Under the deck of a ride-on sweeper, a parking catch hooks into the brake pedal's ratchet, and this piece carries the catch's pivot. The pivot axis lies 62 mm below the deck's underside; the catch is an 8 mm plate on a shoulder screw, 8 mm in diameter and 10 mm long, whose M6 end is 11 mm long and whose shoulder bears on this piece's face. A 600 N push on the pedal leaves up to 670 N pulling forward on the pivot, and once the chassis is welded one plate stands 76 mm in front of that face and another 18 mm behind it, both covering the axis; 300 a year are needed, for dusty indoor use.

The two plates decide how the screw is held. Behind the lug there is no room to hold a nut, so the lug itself is tapped M6. After welding, no drill or tap could reach the axis, so the thread is cut first, and the welding jig then holds the lug by that hole.

It is laser cut from 6 mm S235. That gives six turns of thread, and the 11 mm screw end stands out 5 mm behind, still 7 mm clear of the next plate.

The pull acts 62 mm below the weld, so the lug widens upward: 22 mm at its foot, 50 mm at the deck. At the weld the bending stress is 670 x 62 / 2,500 = 17 MPa. The slope is on the forward side, toward which the catch pulls. It is powder coated after welding, with the thread masked.

CAD program (FreeCAD, mm):

```python
"""Catch lug in side view: x runs forward from the machine's middle, y up from the floor; the deck's underside is at y = 396."""

import FreeCAD as App
import Part
from FreeCAD import Vector

PLATE = 4
HEAVY = 6
DECK = 400
UNDER = DECK - PLATE
PARK_AT = (500, 334)

x, z = PARK_AT

outline = Part.makePolygon([
    Vector(x - 10, UNDER, 0),
    Vector(x - 10, z - 11, 0),
    Vector(x + 12, z - 11, 0),
    Vector(x + 40, UNDER, 0),
    Vector(x - 10, UNDER, 0),
])
lug = Part.Face(outline).extrude(Vector(0, 0, HEAVY))

# the two upright edges at the lower end
corners = [
    e for e in lug.Edges
    if abs(e.CenterOfMass.z - HEAVY / 2) < 1e-6 and abs(e.CenterOfMass.y - (z - 11)) < 1e-6
]
lug = lug.makeFillet(8, corners)

result = lug.cut(Part.makeCylinder(6 / 2, HEAVY + 2, Vector(x, z, -1)))
Part.show(result)
```
